- A pipetting nozzle needs a moving part round it that pushes the disposable tip off and screens it electrically.
- Datum: the nozzle's lower end, heights upward, part at rest.
- Guides on the nozzle: two plastic rings, Ø7.1, at 15 to 19 and 66 to 70.
- A plastic ring that touches the tip is pressed into the lower mouth: Ø7.25, 3.5 long. The mouth stands at 8.6.
- A stainless bracket with a saddle of 4 mm radius is welded to the side, from 68.1 to 80.7.
- Motion: 2 up, 7 down. Both guides stay covered, and the top stays below 84.6, where the nozzle widens to Ø7.
- Identical columns stand 9 mm away on either side.
- Load: 30 N, applied 18.5 off the axis.
- Laboratory air, ethanol wiping. 1,000 a year.

The saddle asks for Ø8, which leaves 1 mm to the next column. Drawn 304 tube suits: it welds to the bracket and conducts. The lathe faces it to length.

The bore is reamed to 7.2, 0.05 a side over the guides and 0.05 tight on the pressed ring. Welding distorts a 0.4 mm wall, so the length under the bracket is reamed again afterwards.

A length of 73.7 puts the top at 82.3. Raised by 2 it reaches 84.3, just under the wide part of the nozzle. Lowered by 7 it is at 75.3, still above the upper guide. With the sleeve raised, the pressed ring ends at 14.1, 0.9 below the lower guide.

The offset load bends the tube with 30 x 18.5 = 555 N mm. Its section modulus is 17.3 mm³, so the stress is 32 MPa.

The model, in CadQuery:

```python
"""Sleeve. Its lower mouth lies at z = 0, which is 8.6 above the nozzle's lower end."""

import cadquery as cq

SLEEVE_D = 8
SLEEVE_BORE = 7.2
SLEEVE_L = 73.7

sleeve = (
    cq.Workplane("XY")
    .circle(SLEEVE_D / 2)
    .extrude(SLEEVE_L)
    .edges("%CIRCLE")
    .chamfer(0.1)
    .faces(">Z")
    .workplane()
    .hole(SLEEVE_BORE)
)

result = sleeve
```
